Please design half of the inner gas wall behind a turbine's last wheel, 24 halves a year. It keeps gas at 630 °C off the bearing's hub. Lengths run from the middle plane of the struts, radii from the shaft.

- The hub has radius 1,010 from 330 mm ahead to 330 mm behind. It widens to 1,065 at 710 ahead and narrows to 874 at 710 behind.
- The last wheel's platforms have radius 1,130 and end 810 ahead. A wing under them, radii 1,077 to 1,093, reaches back to 765 ahead.
- The exhaust flange is 750 behind.
- A cover of radius 895 shuts the hub's rear end, from 710 to 725 behind.
- Three strut sleeves pass through this half, at 30, 90 and 150 degrees from its joint. Each is 597 mm along the shaft and 178.6 mm wide, with round ends. It carries the wall and slides on its strut.

Cooling air must flow over the hub and out behind the wheel.

The wall follows the hub at a distance of 40 mm and is 15 mm thick. It starts at outer radius 1,130, flush with the wheel's platforms, narrows to 1,065 over the hub, and ends at 915 in line with the exhaust flange. Its front edge reaches 10 mm over the wheel's wing with 22 mm of radial room, where the cooling air leaves.

Hot, the wall grows outward by about 11 mm (1,050 x 0.0000175 x 600 K), so it touches nothing but the sleeves and the other half. Three windows of 597.2 x 178.8 mm give each sleeve 0.1 mm all round, close enough to weld.

Two cones and a cylinder in one half ring would take three rolled sheets and two long seams. I cast it in stainless 310 from a foam pattern instead; 24 halves a year would not repay a lasting pattern. A casting of this size is out by millimetres, so the windows are cast small and milled to size, and the joint faces are milled too.

The model, in CadQuery:

```python
"""Hub shield.

x runs along the shaft toward the wheel, and the middle plane of the struts is at x = -4230. The joint with the other half lies in z = 0.
"""

import cadquery as cq


def spaced(count):
    """Even clock angles, astride the joint between the halves."""
    return [180 / count + 360 * k / count for k in range(count)]


PLAY = 0.2
REAR_X = -4980
REAR_BEARING = -4230
DIFFUSER_T = 10
DRUM_R = 1010
EXHAUST_STRUTS = spaced(6)
STRUT_LANDS = 166
SHIELD_T = 6
SHIELD = (597, STRUT_LANDS + 2 * (0.3 + SHIELD_T))
STRUT_WINDOW = (SHIELD[0] + PLAY, SHIELD[1] + PLAY)
HUB_DRUM = [(-3455, 1075), (-3900, DRUM_R), (-4560, DRUM_R), (REAR_X, 860)]
HUB_SHIELD_OFFS = (40, 55)
HUB_SHIELD = [
    *[(x, r + HUB_SHIELD_OFFS[0]) for x, r in HUB_DRUM],
    *[(x, r + HUB_SHIELD_OFFS[1]) for x, r in reversed(HUB_DRUM)],
]

r = DRUM_R + HUB_SHIELD_OFFS[0]

liner = cq.Workplane("XY").polyline(HUB_SHIELD).close().revolve(180, (0, 0, 0), (1, 0, 0))

window = (
    cq.Workplane("XY", origin=(REAR_BEARING, 0, r))
    .slot2D(*STRUT_WINDOW)
    .extrude(3 * DIFFUSER_T, both=True)
)
for a in EXHAUST_STRUTS:
    if a < 180:
        liner = liner.cut(window.rotate((0, 0, 0), (1, 0, 0), a - 90))

result = liner
```
